A stud joins the thumb plate of a tooth key's catch to the spring bolt inside a hollow rod, and stops the bolt at both ends of its travel. Heights are from the bolt's axis.

- Plate: a 2.00 mm hole, with a flat seat for the head at 4.45 mm, 3.4 mm long and 2.7 mm wide. Its underside is at 3.45 mm, 0.05 mm clear of the rod.
- Rod: a slot 2.1 mm wide and 7.96 mm long, through the wall from 1.7 to 3.4 mm. The travel must be 6 mm.
- Bolt: a 2.00 mm counterbore with its floor at 0.9 mm, then an M1.6 thread that leaves the bolt at −1.6 mm. Nothing may stick out there.
- The spring pushes with 2.7 to 8 N. Let go from full draw, it releases up to 32 mJ, and the stud takes the stop.
- The plate must stay free to slide.
- A small screwdriver must take it out, to renew bolt and spring.
- 200 a year; the head is in view on a period tool.

The snap shut is the hard case, as it hits the stud sideways. An M1.6 thread has a neck of only 1.1 mm, so the blow must not reach it. I make a shoulder screw: the 1.96 mm shoulder is 3.55 mm long, runs through plate and slot, and sits 0.7 mm deep in the bolt's counterbore. In bending it is (1.96 / 1.11)³, or 5.5 times, as strong as the neck.

The same diameter sets the travel: 7.96 − 1.96 = 6 mm. The shoulder seats on the counterbore's floor, so tightening the screw doesn't clamp the plate to the rod.

The thread ends at −1.5 mm, just inside the bolt. The head is 3.2 mm across and domed, with a slot 0.5 mm wide and 0.7 mm deep.

It is turned from 42CrMo4 for the impact. The slot is sawn before the head is domed, and the stud is then blackened.

The part in CadQuery (millimetres):

```python
"""Catch stud. Here z = 0 is under its head, 4.45 mm above the bolt's axis."""

import math

import cadquery as cq

RELIEF = 0.9  # behind each thread
BOLT_SEAT = 0.9
PLATE_HOLE = 2
STUD_SEAT = 4.45
STUD_HEAD, STUD_DRIVER_W = (3.2, 1.6, 1.2, 0.7), 0.5  # a shoulder screw, so that bolt and spring can be taken out
SHOULDER_D, SHOULDER_L = PLATE_HOLE - 0.04, STUD_SEAT - BOLT_SEAT
STUD_D, STUD_PITCH, STUD_L = 1.6, 0.35, 2.4  # M1.6


def shank(d, pitch, length, top=0):
    """A threaded shank as (radius, height), from its relief under a shoulder to its tip."""
    r, root = d / 2, d / 2 - 0.7 * pitch
    return [(root, top), (root, top - RELIEF), (r, top - RELIEF), (r, top - length + 0.7 * pitch), (root, top - length), (0, top - length)]


def domed(d, height, dome, below):
    """A turned piece with a domed head on z = 0, and the outline below it."""
    radius = ((d / 2) ** 2 + dome**2) / (2 * dome)
    half = math.atan2(dome, d / 2)  # half the angle from the crown to the rim
    middle = (radius * math.sin(half), height - radius * (1 - math.cos(half)))
    return (
        cq.Workplane("XZ")
        .moveTo(0, height)
        .threePointArc(middle, (d / 2, height - dome))
        .polyline([(d / 2, 0), *below], includeCurrent=True)
        .close()
        .revolve(360, (0, 0, 0), (0, 1, 0))
    )


def stud_outline():
    """The stud below its head: a shoulder that runs in the slot and is sunk in the bolt, and the thread."""
    return [(SHOULDER_D / 2, 0), (SHOULDER_D / 2, -SHOULDER_L), *shank(STUD_D, STUD_PITCH, STUD_L, -SHOULDER_L)]


d, height, dome, slot = STUD_HEAD
driver_slot = cq.Workplane("XY", origin=(0, 0, height - slot)).box(
    2 * d, STUD_DRIVER_W, height, centered=(True, True, False)
)

result = domed(d, height, dome, stud_outline()).cut(driver_slot)
```
